- Two plastic rollers at the tip of a lever catch conveyor pallets. This axle carries them.
- Datum: the middle plane of the lever.
- Lever: two webs with 10 mm holes, from 6 to 14.75 on each side.
- Rollers: 25 mm across, 12 wide, bore 10.1, running directly on the axle outside the webs, centred at 21.
- Outside each roller a washer 10 x 16 x 1.2 must be kept from coming off.
- Peak load 3,000 N on each roller, square to the axle, at every hard stop.
- Rollers have to be exchangeable on site. Greased at assembly; dust, occasional moisture.
- Yearly need: 1,500.

The axle sits loosely in the webs, so it bends most between them. With each web's reaction taken at the middle of its thickness, 10.375 mm from the datum, the moment is 3,000 N × (21 − 10.375) = 31.9 N m. At 9.97 mm diameter the section modulus is 97.3 mm³, so the stress is 328 MPa. Hardened 420 stainless carries that easily, resists moisture and gives the plastic a hard, smooth track. The pin is turned, hardened and ground.

It is symmetrical and has no head, so it goes in from either side. A groove near each end, 9.6 mm in diameter and 1.1 mm wide, takes a standard 10 mm circlip, and rollers can be changed with pliers. The grooves lie outside the rollers, where there is no bending.

The clips' inner faces are 56.8 mm apart. Webs, rollers and washers add up to 55.9 mm, which leaves 0.9 mm of end play so that the rollers turn freely. The length of 63 mm leaves 2.1 mm of solid pin outside each groove.

The part in OpenSCAD (millimetres):

```openscad
// Roller axle.

$fn = 96;

EDGE = 0.5;  // broken edges and lead-ins
AXLE_D = 10;
AXLE_L = 63;
PIN_PLAY = 0.03;
CLIP_T = 1;
CLIP_SLOT = 1.1;
CLIP_10_D = 9.6;
ROLLER_W = 12;
ROLLER_Y = 15;
WASHER_T = 1.2;
AXLE_CLIP_Y = ROLLER_Y + ROLLER_W + WASHER_T + 0.2;

// points are [diameter, z]
module half_section(points) {
    polygon([for (p = points) [p[0] / 2, p[1]]]);
}

module groove_section(groove, to_d) {
    d = groove[0];
    z = groove[1];
    width = groove[2];
    half_section([[d, z], [to_d, z], [to_d, z + width], [d, z + width]]);
}

module pin_section(d, length) {
    pin_d = d - PIN_PLAY;
    half_section([
        [0, length / 2],
        [pin_d - 2 * EDGE, length / 2],
        [pin_d, length / 2 - EDGE],
        [pin_d, EDGE - length / 2],
        [pin_d - 2 * EDGE, -length / 2],
        [0, -length / 2]
    ]);
}

function clip_grooves(d, y) = [
    [d, y - (CLIP_SLOT - CLIP_T), CLIP_SLOT],
    [d, -y - CLIP_T, CLIP_SLOT]
];

module pin(d, length, groove_d, clip_y) {
    rotate_extrude()
        difference() {
            pin_section(d, length);
            for (groove = clip_grooves(groove_d, clip_y))
                groove_section(groove, d);
        }
}

pin(AXLE_D, AXLE_L, CLIP_10_D, AXLE_CLIP_Y);
```
